This frame tilts a robot's cameras and two extinguishers together. Coordinates are (right seen from the front, rearward, up) from the middle of the tilt axis. It bolts to two hubs with outer faces at ±77 mm and four M4 threads each, on a 23.5 mm circle at 45°. An extinguisher of up to 3.2 kg hangs beside it at each end, centred 151 mm out, on M5 screws 44 mm forward and 25 mm rearward of the axis.

A camera box, 140 x 72 mm, sits in front with its back 70 mm forward, held by M3 screws at (±66, ±31) across and up. Inside it, M3 threads in the cameras lie at (-32.5, 8.5), (12.5, 8.5), (48, 2.5) and (48, 14.5). The frame tilts from 25° down to 90° up. At 25° down it must clear an upright drum of 62.5 mm radius, centred under the middle of the tilt axis, whose top is 43 mm below the axis. Twenty a year.

A U bent from one sheet joins both hubs and gives the cameras a flat front. I use 3 mm 304, so the arms' inner faces meet the hubs and the outside is 160 mm wide. It is 72 mm high, like the camera box.

Each extinguisher pulls 31 N about 71 mm outside the arm, which makes 2.2 N m. Even if one of its two fixings took all of this, the arm would twist at only about 10 MPa. With the frame tilted 90° up, the same 2.2 N m bends the arm across its 3 mm instead, at about 21 MPa, which is still little for 304. Clinch nuts in 6.4 mm holes take the M5 screws; they must be of the hardened kind for stainless sheet, as ordinary ones don't bite into 304. The box's M3 threads are cut straight into the sheet, six turns each.

At 25° down, a plain front plate would run into the drum. An arch 24 mm high, 94 mm wide at the bottom and 68 mm at the top, clears it; the feet beside it then pass about 65 mm from the drum's axis. The arch's top edge passes 2.5 mm over the drum. The play of the M4 screws in their 4.5 mm holes lets the frame dip 1.2° further, which lowers that edge by 1.2 mm and leaves 1.3 mm. An arch 22 mm high would pass only 0.7 mm over the drum, so with that play it could touch. The arms reach 40 mm rearward, and their rear corners are cut off by 22 mm.

The model, in CadQuery:

```python
"""Yoke."""

import cadquery as cq

CLEAR = {3: 3.4, 4: 4.5, 5: 5.5, 6: 6.6}  # ISO 273 medium
CLINCH_HOLE = 6.4  # self-clinching nut M5
YOKE_W, YOKE_T, YOKE_H, YOKE_FRONT, YOKE_REAR, YOKE_CORNER = 160, 3, 72, -70, 40, 22
YOKE_ARCH = (94, 68, 24)  # clears the drum when the head dips, even with the hub screws' play used up
SIDE_HUB_PCD = 23.5
BEZEL_SCREWS = [(x, y) for x in (-66, 66) for y in (-31, 31)]
PORT_Z = 8.5
PORTS = [(-49, 10), (3, 14), (20, 11), (48, 12)]
DEPTH_CAMERA_X = -10
DEPTH_SCREWS = (-22.5, 22.5)
THERMAL_SCREWS = (-6, 6)
CLAMP_Y = (-44, 25)

YOKE_ARM = YOKE_REAR - YOKE_FRONT - YOKE_T
YOKE_ARCH_CORNERS = [(s * YOKE_ARCH[top] / 2, top * YOKE_ARCH[2] - YOKE_H / 2) for s, top in ((-1, 0), (1, 0), (1, 1), (-1, 1))]
THERMAL_X = PORTS[-1][0]
CAMERA_SCREWS = [(DEPTH_CAMERA_X + x, PORT_Z) for x in DEPTH_SCREWS] + [(THERMAL_X, PORT_Z + z) for z in THERMAL_SCREWS]

inside = (
    cq.Workplane("XY")
    .box(YOKE_W - 2 * YOKE_T, YOKE_ARM, YOKE_H, centered=(True, False, True))
    .edges("|Z and <Y")
    .fillet(YOKE_T)
    .translate((0, YOKE_FRONT + YOKE_T, 0))
)
yoke = (
    cq.Workplane("XY")
    .box(YOKE_W, YOKE_REAR - YOKE_FRONT, YOKE_H, centered=(True, False, True))
    .edges("|Z and <Y")
    .fillet(2 * YOKE_T)
    .translate((0, YOKE_FRONT, 0))
    .cut(inside)
    .edges("|X and >Y")
    .chamfer(YOKE_CORNER)
)

front = cq.Workplane("XZ", origin=(0, YOKE_FRONT, 0))
sides = cq.Workplane("YZ")
yoke = (
    yoke.cut(front.polyline(YOKE_ARCH_CORNERS).close().extrude(-YOKE_T))
    .cut(sides.polarArray(SIDE_HUB_PCD / 2, 45, 360, 4).circle(CLEAR[4] / 2).extrude(YOKE_W, both=True))
    .cut(sides.pushPoints([(y, 0) for y in CLAMP_Y]).circle(CLINCH_HOLE / 2).extrude(YOKE_W, both=True))
    .cut(front.pushPoints(CAMERA_SCREWS).circle(CLEAR[3] / 2).extrude(-YOKE_T))
    .cut(front.pushPoints(BEZEL_SCREWS).circle(3 / 2).extrude(-YOKE_T))
)

result = yoke
```
